- Clamps a soft wiping lip under the suction nozzle of a floor robot, and is the skin that slides over door sills.
- Datum: robot's centre line, y forward; mm.
- Nozzle underside: flat, 8 above the floor. Its rear edge is at y 2.4 between x ±44, then runs out at 45 degrees to x ±70, y 29. Between x ±39 the mouth opens at y 15.
- Two side wings of the nozzle run forward from there. Low noses at y 35.3, 0.8 deep, end the room on them.
- Lip: 78 wide, its root 1.2 thick, from y 4 to 13.3, in a seat 1 deep in the nozzle. The middle three screws pass it in bosses level with the nozzle's underside. Its free blade hangs from y 13.3 and must be backed closely.
- Screw points, 2.2 countersunk with 3.8 heads, through 2.4 holes in the nozzle: (0, 8.2), (±33, 8.2), (±58, 24.8).
- At least 7 must stay free above the floor, and nothing may catch.
- Grit, damp from wiping; 100,000 a year.

With 8 mm to the nozzle and 7 to be kept free, the plate can be at most 1 mm thick. I take 0.8 mm, which leaves 7.2. A plastic strip that thin would bow between screws 33 mm apart and wear on sills. Stainless 430 stays flat, resists the damp and costs less than nickel grades.

The middle is a bar from y 3.5 to 13. Its front edge lies 0.3 behind the lip's blade, so the blade bends at a clean line. Two wings run forward at 45 degrees, inside the nozzle's outline, and their rounded tips end 0.5 behind the noses that cover their front edges.

The holes are 2.9 mm, countersunk to 4.4, which is 0.75 deep in the 0.8 sheet. An ISO 7050 head is 3.8 across but 1.1 high, on a cone meant for 4.4, so in a 3.8 countersink it would stand up to (4.4 - 3.8) / 2 = 0.3 mm proud. That would leave 6.9 above the floor, not 7, and the heads could catch on a sill. In the 4.4 countersinks they reach 1.1 - 0.8 = 0.3 into the nozzle, so I ask its designer for a 0.3 chamfer at the plate on all five 2.4 holes. With it the heads lie flush, 7.2 above the floor; without it they would rest on the holes' edges, 0.2 proud. Corners are rounded to 2 mm.

One die pierces, countersinks and blanks the flat part, which suits the volume. The burr faces the nozzle, away from floors and fingers.

The part in FreeCAD (millimetres):

```python
"""Scraper plate. z = 0 is its underside, 7.2 above the floor, where the countersinks open."""

import FreeCAD as App
import Part
from FreeCAD import Vector

SCRAPER = ((43.5, 3.5), (69.0, 29.0), (66.0, 35.0), (60.5, 34.0), (39.5, 13.0))  # right half
SCRAPER_SCREWS = ((-58.0, 24.8), (-33.0, 8.2), (0.0, 8.2), (33.0, 8.2), (58.0, 24.8))
SCRAPER_T = 0.8
SUNK_CONE, SUNK_HOLE = 4.4, 2.9  # ISO 7050, 2.2 mm: its head is 3.8 across, on a cone meant for 4.4


def both(points):
    """A half outline and its mirror image in x."""
    return [*points, *[(-x, y) for x, y in reversed(points)]]


def outline(points):
    """Face of a polygon."""
    corners = [Vector(x, y, 0) for x, y in points]
    return Part.Face(Part.makePolygon(corners + corners[:1]))


def bore(x, y, d, depth, lead):
    """A hole, d across, up from z = 0, with a lead-in at its mouth."""
    mouth = Part.makeCone(d / 2 + lead, d / 2, lead, Vector(x, y, 0))
    hole = Part.makeCylinder(d / 2, depth - lead, Vector(x, y, lead))
    return mouth.fuse(hole)


plate = outline(both(SCRAPER)).extrude(Vector(0, 0, SCRAPER_T))
upright = [e for e in plate.Edges if e.BoundBox.ZLength > SCRAPER_T / 2]
plate = plate.makeFillet(2, upright)
for x, y in SCRAPER_SCREWS:
    plate = plate.cut(bore(x, y, SUNK_HOLE, SCRAPER_T, lead=(SUNK_CONE - SUNK_HOLE) / 2))

result = plate
Part.show(result)
```
